- Body of a bench stand that holds and charges a 725 g hand tool; 1,000 a year.
- Datum: the middle of the upright tool's lower rim.
- The tool's head widens upward. Half thickness: 13.5 mm at height 9, 21 at 25, 26 at 37, 29.2 at 49. Its back reaches 56.9 mm behind the datum.
- In that back: steel plates at heights 50 and 81, for 10 × 2 mm magnets; contacts at 62 and 72, for sprung pins of 2.5 mm.
- Wet caps hang 12 mm below the rim. A tray under them slides out forward.
- A 12 V socket, M12 with 11 mm flats, faces backward. Wiring stays inside, and needs a flame-retardant housing.
- A 2 mm steel floor, 91.6 mm wide, closes the bottom 3 mm above the bench.
- A 2 mm cover, its underside 95 mm above the bench, shuts the wiring off from the wet caps. Four 2.2 mm tapping screws hold it from below.
- Bench space: 200 × 120 mm.

The head's own taper can carry the tool, so two sloping ledges take it between them, and a tower behind holds magnets and contacts. The tool leans back 5 degrees, so its weight helps to keep it against the tower. The rim stands 82 mm above the bench, which leaves room under the caps for hand and tray. The whole is 165 × 99 × 180 mm.

Flame-retardant PC-ABS, injection moulded upright, makes this hollow form in one piece with 3 mm walls. The core forms the inside and the front mouth. One slide makes the tower's seats and another the holes in the back. The cheeks lean in 4 degrees and the toes' fronts 3.5 degrees, for release and for a sound shut-off between the mould's halves.

Inside corners round the saddle have a 1.5 mm radius, since the tool is dropped into it. Bosses and slots at the bottom take the steel floor.

CAD program (CadQuery, mm):

```python
"""Dock shell. The dock's heights count from the bench, and x from the middle of the parked tool's rim, 82 mm up. It is open toward +X.
Heights in HEAD_TOP, HEAD_ROWS, PAD_Z, KEEPER_Z and LEDGE count from that rim, along the leaning tool."""

import math
import cadquery as cq

HEAD_TOP = 104
SHUT_OFF = 3.5  # lean of the edges at which a mould's halves shut on each other
SHUT_SLOPE = math.tan(math.radians(SHUT_OFF))
HEAD_ROWS = [(-3, 45.3, 7.5, 6), (9, 49, 13.5, 9), (25, 52.8, 21, 13), (37, 54.8, 26, 15), (49, 56, 29.2, 16.5),
             (58, 56.5, 29.95, 17), (74, 56.9, 29.7, 17), (90, 56.7, 29.45, 17), (107, 56.1, 29.2, 17)]
PAD_Z = (62, 72)
KEEPER_Z = (50, 81)
TAPPING_PILOT = 1.7
RIB_DRAFT = 0.6
FIT = 0.1
SLOT_PLAY = 0.3
DOCK_RIM, DOCK_LEAN = 82, 5  # the parked tool leans back against the tower
DOCK_BACK, DOCK_FRONT, DOCK_SKIRT, DOCK_HALF, DOCK_SLOPE, DOCK_EDGE = -97, 68, 1, 49.5, 4, 5
DOCK_WALL, DOCK_ROOT = 3, 1.5  # the wall, and the radius of its inside corners round the saddle
TOE_X, TOE_TOP = 33, 16
DOCK_SIDE = [(DOCK_FRONT - TOE_TOP * SHUT_SLOPE, TOE_TOP, 6), (TOE_X, TOE_TOP, -3), (21.5, 125, 7), (-50.5, 118.7, -7), (-55.8, 179.5, 6), (-78, 177.6, 8)]
MOUTH_HALF, MOUTH_TOP, MOUTH_CORNER = 39.3, (33.5, 95), 5
SADDLE_X, SADDLE_HALF, SADDLE_CORNER, SADDLE_EDGE = -max(row[1] for row in HEAD_ROWS), 29.5, 16, 1  # about the parked tool's head
LEDGE = [(18, 0), (18.5, 19.2), (36.6, 60)]  # y and height of the face on which the head's taper lies
BASE_X = (-93, 60)
BASE_Z = 3
BASE_THICK = 2
BASE_TAB, BASE_TAB_Y = (3.2, 12), 24
BASE_SCREWS, BASE_WEB = [(x, s * 43.2) for x in (39, 52) for s in (-1, 1)], 4.6
TRAY_GUIDE_X = -68
DOCK_MAGNET = (10, 2)
CONTACT_D = 2.5
CONTACT_FLANGE = (3.5, 0.5)
CONTACT_SUNK = 0.9
JACK_Z = 116
JACK_D = 12
JACK_FLATS = 11
COVER_Z = MOUTH_TOP[1]
COVER_THICK = 2
COVER_SCREWS, COVER_BOSS = [(x, s * 34, z) for x, z in ((-38, 110), (8, 114)) for s in (-1, 1)], (4.6, 6.8)
SIDES = (-1, 1)


def block(xs, ys, zs):
    size = [max(v) - min(v) for v in (xs, ys, zs)]
    return cq.Workplane("XY", origin=(min(xs), min(ys), min(zs))).box(*size, centered=False)


def around(middle, size):
    return middle - size / 2, middle + size / 2


def port(z, d, xs):
    """A round hole along X, centred on y = 0."""
    return cq.Workplane("YZ", origin=(min(xs), 0, z)).circle(d / 2).extrude(max(xs) - min(xs))


def turned(*profile):
    """A solid of revolution about Z from diameters and heights."""
    return cq.Workplane("XZ").polyline([(d / 2, z) for d, z in profile]).close().revolve(360, (0, 0, 0), (0, 1, 0))


PARKED = cq.Location((0, 0, DOCK_RIM), (0, 1, 0), -DOCK_LEAN)
BASE_TOP, COVER_TOP = BASE_Z + BASE_THICK, COVER_Z + COVER_THICK


def both_sides(points):
    """The outline that has these points on its right."""
    return [*points, *[(-u, v) for u, v in points[::-1]]]


def new_edges(body, *parts):
    """The edges of a body that none of the parts it was made from had."""
    old = cq.Compound.makeCompound([e for part in parts for e in part.edges().vals()])
    return body.edges().filter(lambda e: old.distance(cq.Vertex.makeVertex(*e.positionAt(0.5).toTuple())) > 1e-3)


def cheek_half(z, wall=0):
    """Half the width between the sloping cheeks at this height."""
    slope = math.radians(DOCK_SLOPE)
    return DOCK_HALF - wall / math.cos(slope) - z * math.tan(slope)


def saddle_plane(z):
    """On the tower's face, opposite this height of the parked tool."""
    return cq.Plane(PARKED * cq.Location(cq.Plane((SADDLE_X, 0, z), (0, 1, 0), (1, 0, 0))))


def contact_plane(z):
    return cq.Plane(saddle_plane(z).origin - cq.Vector(CONTACT_SUNK, 0, 0), (0, 1, 0), (1, 0, 0))


def dock_body(wall=0):
    """Toe, ledge and tower between two sloping cheeks, or the room that lies one wall inside."""
    side = cq.Workplane("XZ").polyline(
        [(DOCK_BACK, 0), (DOCK_BACK, -10), (DOCK_FRONT + 10 * SHUT_SLOPE, -10), *[(x, z) for x, z, _ in DOCK_SIDE]]
    ).close()
    if wall:
        side = side.offset2D(-wall, "intersection")
    body = side.extrude(DOCK_HALF + 5, both=True)
    for x, z, radius in DOCK_SIDE:
        body = body.edges(cq.selectors.NearestToPointSelector((x, 0, z))).fillet(abs(radius - wall))
    cheeks = (
        cq.Workplane("YZ")
        .polyline(both_sides([(cheek_half(z, wall), z) for z in (DOCK_SKIRT, 200)]))
        .close()
        .extrude(100, both=True)
    )
    return (
        body.intersect(cheeks)
        .edges()
        .filter(lambda e: abs(e.Center().y) > 1 and e.Center().z > DOCK_SKIRT + 1)
        .fillet(DOCK_EDGE - wall)
    )


def dock_saddle(wall=0, blended=False):
    """The room for the tool's head: a vee between the ledges, which ends in the tower's rounded hollow. Inside the shell its creases are blended."""
    hollow = (
        block((SADDLE_X - wall, DOCK_FRONT - wall), around(0, 2 * (SADDLE_HALF + wall)), (0, HEAD_TOP + 10))
        .edges("|Z")
        .fillet(SADDLE_CORNER + wall)
    )
    outline = cq.Workplane("YZ").polyline(both_sides([*LEDGE, (LEDGE[-1][0], HEAD_TOP + 20)])).close()
    if wall:
        outline = outline.offset2D(wall, "intersection")
    vee = outline.extrude(DOCK_FRONT, both=True)
    if blended:
        vee = vee.edges("|X").filter(lambda e: 0 < e.Center().z < LEDGE[-1][1] / 2).fillet(wall)
    saddle = hollow.intersect(vee)
    if blended:
        saddle = (
            new_edges(saddle, hollow, vee)
            .filter(lambda e: e.Center().x < SADDLE_X / 2 and e.Center().z > 1)
            .fillet(wall)
        )
    return cq.Workplane(saddle.val().moved(PARKED))


def dock_mouth():
    """The opening of the front, for the caps and the tray."""
    return (
        cq.Workplane("YZ")
        .polyline(both_sides([(MOUTH_HALF + 0.2, 0), (MOUTH_HALF, TOE_TOP + 4), MOUTH_TOP]))
        .close()
        .extrude(DOCK_FRONT + 5)
        .edges("|X")
        .edges(">Z")
        .fillet(MOUTH_CORNER)
    )


def hanging_rib(xs, ys, height):
    """A rib of the dock that stands on the floor plate, and grows upward by the draft."""
    length, width = max(xs) - min(xs), max(ys) - min(ys)
    growth = 2 * height * math.tan(math.radians(RIB_DRAFT))
    return (
        cq.Workplane("XY", origin=(sum(xs) / 2, sum(ys) / 2, BASE_TOP))
        .rect(length, width)
        .workplane(offset=height)
        .rect(length + growth, width + growth)
        .loft(ruled=True)
    )


def tower_seats():
    """Pockets for the magnets and holes for the spring contacts."""
    d, deep = DOCK_MAGNET
    pocket = turned((0, -deep), (d + FIT, -deep), (d + 0.9, 1), (0, 1)).val()
    hole = turned((0, -DOCK_WALL), (CONTACT_D + FIT, -DOCK_WALL), (CONTACT_D + FIT, 0), (CONTACT_FLANGE[0] + 0.3, 0), (CONTACT_FLANGE[0] + 0.3, 2), (0, 2)).val()
    places = [(pocket, saddle_plane(z)) for z in KEEPER_Z] + [(hole, contact_plane(z)) for z in PAD_Z]
    return [cq.Workplane(seat.moved(cq.Location(plane))) for seat, plane in places]


def back_holes(reach=1):
    """The socket's hole, with its two flats, and the slots for the floor plate's tabs."""
    x, z, _ = DOCK_SIDE[-1]
    through = (DOCK_BACK - reach, DOCK_BACK + (x - DOCK_BACK) * JACK_Z / z + DOCK_WALL + 1)
    socket = port(JACK_Z - 0.15, JACK_D + 0.4, through).intersect(
        block(through, (-JACK_D, JACK_D), around(JACK_Z - 0.15, JACK_FLATS + 0.5))
    )
    return [socket, *(block((DOCK_BACK - reach, BASE_X[0]), around(s * BASE_TAB_Y, BASE_TAB[1] + SLOT_PLAY), (BASE_Z - SLOT_PLAY, BASE_TOP)) for s in SIDES)]


def upright(d, length):
    """A boss or a core pin of the dock, d across at z = 0, that grows by the draft along its length, up or down."""
    return turned((0, 0), (d, 0), (d + 2 * abs(length) * math.tan(math.radians(RIB_DRAFT)), length), (0, length))


inside = dock_body(DOCK_WALL)
saddle_wall = dock_saddle(DOCK_WALL, blended=True).intersect(block((-150, 150), (-100, 100), (COVER_TOP, 250)))
room = (
    new_edges(inside.cut(saddle_wall), inside, saddle_wall)
    .filter(lambda e: e.Center().z > COVER_TOP + FIT)
    .fillet(DOCK_ROOT)
)
for place in COVER_SCREWS:
    room = room.cut(upright(COVER_BOSS[0], COVER_BOSS[1] + 1).translate(place))
room = room.cut(hanging_rib((TOE_X - 2, DOCK_FRONT), around(0, 2 * (MOUTH_HALF + DOCK_WALL)), TOE_TOP))
for x, y in BASE_SCREWS:
    room = room.cut(hanging_rib(around(x, BASE_WEB), around(y, 10), TOE_TOP))
for s in SIDES:
    room = room.cut(hanging_rib(around(TRAY_GUIDE_X, 1), (s * MOUTH_HALF, s * DOCK_HALF), 125))

outside = dock_body()
saddle = dock_saddle()
shell = (
    new_edges(outside.cut(saddle), outside, saddle)
    .filter(lambda e: e.Center().x > SADDLE_X / 2 and e.Center().z > COVER_TOP)
    .fillet(SADDLE_EDGE)
    .cut(room)
    .cut(dock_mouth())
)
for hole in tower_seats() + back_holes():
    shell = shell.cut(hole)
for x, y, z in COVER_SCREWS:
    shell = shell.cut(upright(TAPPING_PILOT - FIT, -COVER_BOSS[1]).translate((x, y, z + COVER_BOSS[1])))
shell = shell.cut(
    cq.Workplane("XY", origin=(0, 0, BASE_TOP))
    .pushPoints(BASE_SCREWS)
    .circle(TAPPING_PILOT / 2 + 0.03)
    .extrude(TOE_TOP - BASE_TOP - DOCK_WALL, taper=RIB_DRAFT)
)

result = shell
```
